Two upright walls carry a tilting cradle at one end of a small clock and the lid at the other. A year's need is two, one clock's worth. Heights z are from the table, x from the bowl's centre.

Requirements:
- Cradle hinge: an M3 screw clamped through the wall at x -70, z 14; about 10 N if a hand blocks the cradle, and much more near the top of its travel.
- Floor: top at z 7, 3 mm thick, with slots 10.2 x 3.2 mm at x -55 and 12.
- Back wall: 3 mm thick, front face at x 29, with holes 3.2 wide and 4.2 high at z 12 and 28. An M3 x 20 screw enters from behind at z 21.
- Lid: underside at z 33.5, 3 mm thick, with slots 6.2 x 3.2 mm at x ±20.5. Parts are glued flat on top of these slots.
- A screw beside the wall presses the lid down with 40 N.
- The same piece should serve left and right.

Apart from the hinge, the neighbours meet this wall at its edges, so I make it a flat 3 mm MDF piece, laser-cut, with no handed features. Shifted across, it is the other side.

Two 10 x 3 mm tabs go down into the floor and two 4 x 3 mm tabs back through the rear wall. On top, two 6 mm tabs stand only 2.6 mm high. They key the 3 mm lid yet stay 0.4 mm below its surface, clear of whatever is glued there.

MDF splits if a screw is driven into its edge. The rear screw therefore runs in a 3.2 mm slot, 18.5 mm long, into a nut held in a 5.7 x 2.6 mm cross slot. The screw reaches 17 mm in, so its end stays free.

The top edge is level under the lid and slopes down to the hinge end. Round the 3.2 mm hinge hole about 5 mm of sheet remains at the narrowest place, ample for 10 N; a jam near the top has to be tested.

The part in build123d (millimetres):

```python
"""Side wall, drawn lying flat: x is from the bowl's centre, y is the height z above the table, and the sheet's thickness runs along z."""

from build123d import *

SHEET, PLY = 3, 4
M3_HOLE = 3.2
NUT_SLOT = (2.6, 5.7)  # ISO 4032 M3, along and across the screw
FLOOR_TOP = PLY + SHEET
WALL_TOP = 33.5
WALL_NOSE, WALL_KNEE_X = (-78, 18), -32.5
FOOT_TAB, WALL_TABS_X = 10, (-55, 12)
TOP_TAB = (6, 2.6)  # keys the lid, under the parts glued on it
BACK_X = 29
BACK_TAB, BACK_TABS_Z = 4, (12, 28)
BACK_SCREW_Z, BACK_NUT_X, BACK_SLOT_END = 21, 19.5, 10.5
REST_AT = (20.5, 53.5)
HINGE = (-70, 14)
SIDES = (-1, 1)


def t_slot(length, nut_at):
    """The slot for an M3 screw that enters along +x at the origin, with the cross slot of its nut."""
    with BuildSketch() as slot:
        Rectangle(length, M3_HOLE, align=(Align.MIN, Align.CENTER))
        with Locations((nut_at, 0)):
            Rectangle(*NUT_SLOT, align=(Align.MIN, Align.CENTER))
    return slot.sketch


def upright_edges(tabs_x):
    """The tabs of an upright panel: down into the floor, and out through the back wall."""
    with BuildSketch() as tabs:
        with Locations([(x, PLY + SHEET / 2) for x in tabs_x]):
            Rectangle(FOOT_TAB, SHEET)
        with Locations([(BACK_X + SHEET / 2, z) for z in BACK_TABS_Z]):
            Rectangle(SHEET, BACK_TAB)
    return tabs.sketch


def back_slot():
    return Pos(BACK_X, BACK_SCREW_Z) * Rot(0, 0, 180) * t_slot(BACK_X - BACK_SLOT_END, BACK_X - BACK_NUT_X)


tabs, slot = upright_edges(WALL_TABS_X), back_slot()
with BuildPart() as wall:
    with BuildSketch():
        Polygon((WALL_NOSE[0], FLOOR_TOP), (BACK_X, FLOOR_TOP), (BACK_X, WALL_TOP), (WALL_KNEE_X, WALL_TOP), WALL_NOSE, align=None)
        with Locations([(side * REST_AT[0], WALL_TOP) for side in SIDES]):
            Rectangle(*TOP_TAB, align=(Align.CENTER, Align.MIN))
        add(tabs)
        add(slot, mode=Mode.SUBTRACT)
        with Locations(HINGE):
            Circle(M3_HOLE / 2, mode=Mode.SUBTRACT)
    extrude(amount=SHEET)

result = wall.part
```
